Where a cable chain is pushed along the floor of a robot track, it tends to buckle sideways. One stretch still lacks a wall on the side toward the chain's other run.

- Datum: x from the left end of the frame section, y from the middle of the moving run toward the other run.
- The chain lies on its side, 64 mm wide and 120 mm high, and may lean on the wall with 100 N.
- An existing wall ends at x = 0. From x = 1,262 onward the chain bends round through this space, so nothing may stand there. The bend is at 1,262 when the carriage is at the left end of its travel, and moves right with it at half its speed.
- The floor is 1.5 mm sheet with M5 threads below it at x = 150, 600 and 1,050, y = 53.
- Cable clamps begin at y = 77.
- The chain's plastic must not be worn by the surface that it rubs on.
- 60 a year.

An angle of 1.5 mm galvanised sheet is enough, laser-cut and bent once. Its bare zinc surface suits a gliding chain. Its cut edges don't: the chain stands higher than the wall and rubs on the top edge, and it runs past the wall's two ends. Left sharp, these edges would wear the plastic. On the chain's side they are therefore deburred and rounded to 0.5 mm after cutting. The drawing has to name that radius, as the laser's flat pattern doesn't show it.

The wall's face stands at y = 36, 4 mm from the chain, and is 30 mm high. If the chain leans with 100 N on the top edge over 100 mm of length, the bend sees 100 x 30/37.5 = 80 MPa, well inside the sheet's strength.

The foot points away from the chain and ends at y = 66, 11 mm short of the cable clamps. Three 6.5 mm holes take the M5 screws.

It is 1,198 mm long and ends at about x = 1,199. With the carriage at its left end, that supports the chain almost to its bend and leaves 63 mm free before it. As the carriage moves right, the bend moves on, and up to 2.3 m of the moving run has no wall on this side. None can stand there, because the bend sweeps through.

The part in CadQuery (millimetres):

```python
"""Short guide. Carries the existing wall on almost to the leftmost place of the chain's bend.
x counts from the guide's middle, which stands at x = 600 in the brief; z = 0 is the top of the floor."""

import cadquery as cq

FOOT_PITCH = 450
SHEET = 1.5
SEAM = 2
GUIDE_EDGE_R = 0.5  # where the chain rubs on cut edges
CHAIN_W = 64
GUIDE_IN, GUIDE_H, GUIDE_FOOT, GUIDE_SCREW_Y, SHORT_GUIDE_L = CHAIN_W / 2 + 4, 30, 30, 53, 1200

length = SHORT_GUIDE_L
screws = [-FOOT_PITCH, 0, FOOT_PITCH]
bend = 2 * SHEET  # outside radius; the inside radius is SHEET

part = (
    cq.Workplane("YZ")
    .moveTo(GUIDE_IN, GUIDE_H)
    .lineTo(GUIDE_IN, bend)
    .tangentArcPoint((bend, -bend))
    .lineTo(GUIDE_IN + GUIDE_FOOT, 0)
    .lineTo(GUIDE_IN + GUIDE_FOOT, SHEET)
    .lineTo(GUIDE_IN + bend, SHEET)
    .tangentArcPoint((-SHEET, SHEET))
    .lineTo(GUIDE_IN + SHEET, GUIDE_H)
    .close()
    .extrude((length - SEAM) / 2, both=True)
)

holes = (
    cq.Workplane("XY")
    .pushPoints([(x, GUIDE_SCREW_Y) for x in screws])
    .circle(6.5 / 2)
    .extrude(SHEET)
)
part = part.cut(holes)

# the face toward the chain: its top and its two ends; the lowest edge is the bend's
result = part.faces("<Y").edges("not <Z").fillet(GUIDE_EDGE_R)
```
